At the end of a robot's forearm, this part joins the tube to the first wrist joint. Taking the joint's port face as datum, the port has a 78 mm bore 9 mm deep and an 86 mm outside, and eight countersunk M3 x 10 screws pass through its 4 mm wall, 4.3 mm behind the face; a rubber band lies round the port there and must not creep across the seam. The tube is 85 x 2.5 mm, its end stands 6 mm in front of the face and is bored to 80.6 mm for 25 mm, to be bonded, with a hole for a 4 mm clocking pin 10 mm from the end. Expect 70 N m of bending and 40 N m of twist. Wires run through it. We build 25 a year.

Everything here is round about one axis, so the collar is turned from thick 6061-T6 tube.

Towards the joint, a 77.9 mm spigot enters the port by 8.7 mm, so it seats on the port's face and not on its floor. Its wall is 7 mm thick, because each M3 screw has 6 mm left after the port's wall and all of that should find thread. Twist puts 40 / (8 x 0.039) = 128 N on each screw. Bending puts more on the outermost ones, up to 2 x 70 / (8 x 0.039) = 449 N along the collar, so together √(128² + 449²) = 467 N in shear. An M3 screw of class 8.8 shears at over 2,000 N.

Towards the tube, an 80.4 mm lap, 25 mm long, leaves 0.1 mm for glue. Bending loads the bond with about 70,000 / (π x 40.2² x 23.5) = 0.6 MPa. The lap's wall is only 2.5 mm, and a short cone inside leads from one bore to the other, so wires meet no step there. They do meet one at the lap's end, 2.3 mm in from the tube's bore, and the inner edges at both ends of the collar are drawn sharp: they must be rounded by 0.5 mm before wires go through.

An 88 mm rim stands 1 mm above the port and keeps the band from creeping over the seam.

The model, in CadQuery:

```python
"""Wrist collar."""

import cadquery as cq

SPIGOT_PLAY = 0.1

PORT_D, SPIGOT, DEPTH = 86, 78, 9
SEAM_AT, SEAM_SCREW, SEAM_COUNT = 4.3, (3, 10), 8
FOREARM_TUBE = (85, 2.5)
TUBE_LAP, LAP_SKIM, GLUE_GAP = 25, 0.3, 0.2
LAP_PIN, LAP_PIN_AT = (4, 6), 10  # clocks each bonded end, so that the joints' axes come out parallel

d, wall = FOREARM_TUBE
rise = 6
seam_grip = SEAM_SCREW[1] - (PORT_D - SPIGOT) / 2

spigot, lap, rim, low = (SPIGOT - SPIGOT_PLAY) / 2, (d - GLUE_GAP) / 2 - wall + LAP_SKIM, PORT_D / 2 + 1, 0.3 - DEPTH
inner, top = SPIGOT / 2 - seam_grip - 1, rise + TUBE_LAP
tube_end_section = [
    (inner, low), (spigot - 0.5, low), (spigot, low + 0.5), (spigot, 0), (rim, 0), (rim, 2.5), (d / 2, rise - 1), (d / 2, rise), (lap, rise),
    (lap, top - 1), (lap - 0.6, top), (lap - 2.5, top), (lap - 2.5, rise - 2), (inner, 0),
]

ring = cq.Workplane("XZ").polyline(tube_end_section).close().revolve(360, (0, 0), (0, 1))

# Tapped holes for the seam screws
seam_hole = (
    cq.Workplane("YZ", origin=(SPIGOT / 2, 0, -SEAM_AT))
    .circle(SEAM_SCREW[0] / 2)
    .extrude(-(seam_grip + 1.5))
)
for k in range(SEAM_COUNT):
    ring = ring.cut(seam_hole.rotate((0, 0, 0), (0, 0, 1), (180 + 360 * k) / SEAM_COUNT))

# Reamed hole for the lap pin
pin_hole = (
    cq.Workplane("YZ", origin=(d / 2 - wall + LAP_SKIM, 0, rise + LAP_PIN_AT))
    .circle((LAP_PIN[0] - 0.02) / 2)
    .extrude(-4)
)
ring = ring.cut(pin_hole)

result = ring
```
